A classroom robot's display plugs into a socket along one edge, and its other edge hangs free above the main board. This part supports the free edge and ties it down. 200 are needed a year, indoors.

Datum: the main board's top face, midway between two 2.2 mm holes at y ±13.5.

- The display board has matching 2.2 mm holes straight above. Its underside must sit at z 11, where the socket holds the other edge.
- Three resistors, about 2.5 mm high, cross beneath between y −7.5 and 3.
- A chip socket's side stands at x −3.3; the display's edge is at x 2.6 and nothing should show beyond it.
- The display weighs 7 g. A fingertip may prod it with 5 N.
- It must come apart again for repairs.

The height is the one size that matters: at exactly 11 mm the display lies level and its socket pins aren't bent. The load is slight, so a small PETG print will do.

I make it a bridge, 5 mm wide to stay between the chip socket and the display's edge. Two legs, 5 mm square, stand on the holes. The beam between them is 3.6 mm deep and leaves an opening 22 mm wide and 7.4 mm high, which clears the resistors. Even if the beam took the whole 5 N prod at mid-span, it would see only 5 x 22 / 4 / (5 x 3.6² / 6) = 2.5 MPa.

A 2.4 mm hole runs down each leg, so an M2 bolt passes through display, bracket and board and can be undone. It prints upside down with the beam on the bed: the legs rise from it, the holes stand upright, and nothing needs support.

The model, in build123d:

```python
"""Display bracket."""

from build123d import *

SOCKET_H = 8.5
SPACER_H = 2.5
LCD_HOLE_DY = 13.5
MODULE_Z = SOCKET_H + SPACER_H
BRACKET_W = 5
BRACKET_BEAM = 3.6
M2_HOLE = 2.4
ON = (Align.CENTER, Align.CENTER, Align.MIN)
BOTH = (1, -1)


def outline(*points, mode=Mode.ADD):
    """A polygon of the open sketch, whichever way round its corners are given."""
    turning = sum(a[0] * b[1] - a[1] * b[0] for a, b in zip(points, points[1:] + points[:1]))
    Polygon(*(points if turning > 0 else points[::-1]), align=None, mode=mode)


def mirrored(points):
    """The corners of a symmetric outline from those of its +x half."""
    return [*points, *[(-x, y) for x, y in reversed(points)]]


def upright(shape):
    return shape.edges().filter_by(Axis.Z)


inside, under = LCD_HOLE_DY - BRACKET_W / 2, MODULE_Z - BRACKET_BEAM
with BuildPart() as bracket:
    Box(BRACKET_W, 2 * LCD_HOLE_DY + BRACKET_W, MODULE_Z, align=ON)
    with BuildSketch(Plane.YZ):
        outline(*mirrored([(inside, 0), (inside, under - 1.5), (inside - 1.5, under)]))
    extrude(amount=BRACKET_W, both=True, mode=Mode.SUBTRACT)
    fillet([e for e in upright(bracket) if abs(e.center().Y) > LCD_HOLE_DY], 1.2)
    with Locations(*[(0, s * LCD_HOLE_DY, MODULE_Z) for s in BOTH]):
        CounterSinkHole(M2_HOLE / 2, M2_HOLE / 2 + 0.3)

result = bracket.part
```
